- Carries the rotating spindle of a subsea gripper and closes the oil-filled gear room behind it. Half a turn of travel, at low speed.
- Datum: the wrist block's front face, on the spindle's axis.
- Block: a 24 mm bore, and four M4 threads 23 mm to each side and 23 mm up and down. The face reaches 30 mm below the axis and 32 mm above.
- Spindle: 16 mm. A thrust washer, 23 mm across, ends 6 mm behind the datum and must be backed up; it brings 1.6 kN outward from the gripper's own drive, and up to 2.0 kN when the open jaw is forced shut.
- The claw's back face is 60 mm ahead.
- Load: 98 N across the axis, 155 mm ahead of the datum, and up to 1.1 kN across it from the gear's teeth, 15 mm behind the datum.
- Plain acetal bushes 16 x 18 mm are stocked, with or without a 1 mm flange.
- Seawater outside. 12 a year.

The side load acts far ahead of the block, so the two bushes go as far apart as the room allows: one inside the block's mouth, one at the nose's tip, with centres 54 mm apart. The outer one then carries about 98 × 155 / 54 = 280 N, or 1.5 MPa. Halving the distance would double that. The gear's teeth push 14.5 mm behind the inner bush's centre, and can add 1100 × 14.5 / 54 = 300 N to the outer one, which makes 3 MPa. The inner bush then carries up to 1100 × 68.5 / 54 + 98 × 101.5 / 54 = 1580 N, or 10 MPa over its 10 mm of length, which acetal bears in oil at this low speed.

Everything round is turned from aluminium, which keeps the wrist light, and hard anodised against the sea. A 23.96 mm spigot centres the nose in the block and seals with an O-ring. Its end face backs the thrust washer over 160 mm², at up to 12.5 MPa.

A second O-ring groove, 40 mm ahead of the block, seals the spindle. The inner bush thus runs in oil and the outer one in water. Between them the bore is 16.4 mm and touches nothing.

The 10 mm flange is milled to a 56 mm square, within the block's height. The outside tapers from 48 to 36 mm.

The part in CadQuery (millimetres):

```python
"""Wrist nose. z runs outward along the spindle from the wrist block's back face; the datum, the block's front face, is at z = 56."""

import cadquery as cq

CLEAR = {3: 3.4, 4: 4.5, 5: 5.5, 6: 6.6, 8: 9}
GROOVE = {1.5: (1.2, 2), 2: (1.6, 2.7), 3: (2.4, 4)}  # O-ring cord: depth and width, ISO 3601-2
PLAY = 0.04  # off a shaft or spigot
BLOCK_L = 56
PINION = (35, 48)
PINION_ROOM = 24
NOSE_BORE, NOSE_BUSH_L, PINION_BUSH_L = 16.4, 12, 10  # the spindle runs in the nose's two bushes, and clears its bore
NOSE_START = PINION[1] + 2.2  # just ahead of the pinion's thrust race and washer
SPINDLE_D, NOSE_FLANGE, NOSE_SCREW, JAW_X = 16, 56, 23, 116


def ring_groove(r, z, cord, way=1, outward=False):
    """Profile corners of an O-ring groove about z, for a profile that runs the given way along z."""
    depth, width = GROOVE[cord]
    root = r + depth if outward else r - depth
    return [(r, z - way * width / 2), (root, z - way * width / 2), (root, z + way * width / 2), (r, z + way * width / 2)]


NOSE_RING = 53.3
NOSE_SEAL = 96
NOSE_END = JAW_X - 1.2

r, seat, spigot = NOSE_BORE / 2, SPINDLE_D / 2 + 1, (PINION_ROOM - PLAY) / 2  # seats of two 16 x 18 bushes
outer, inner = NOSE_END - NOSE_BUSH_L, NOSE_START + PINION_BUSH_L + 0.3
groove = [(max(u, r), v) for u, v in ring_groove(SPINDLE_D / 2, NOSE_SEAL, 1.5, -1, True)]
profile = [
    (seat, NOSE_START), (spigot - 0.5, NOSE_START), (spigot, NOSE_START + 0.8), *ring_groove(spigot, NOSE_RING, 1.5),
    (spigot, BLOCK_L), (39, BLOCK_L), (39, BLOCK_L + 10), (24, BLOCK_L + 10), (18, 102), (18, NOSE_END),
    (seat, NOSE_END), (seat, outer), (r, outer), *groove, (r, inner), (seat, inner),
]
screws = (
    cq.Workplane("XY", origin=(0, 0, BLOCK_L))
    .rarray(2 * NOSE_SCREW, 2 * NOSE_SCREW, 2, 2)
    .circle(CLEAR[4] / 2)
    .extrude(10)
)
nose = (
    cq.Workplane("XZ")
    .polyline(profile)
    .close()
    .revolve(360, (0, 0, 0), (0, 1, 0))
    .intersect(cq.Workplane("XY").box(NOSE_FLANGE, NOSE_FLANGE, JAW_X, centered=(True, True, False)))
    .cut(screws)
)

result = nose
```
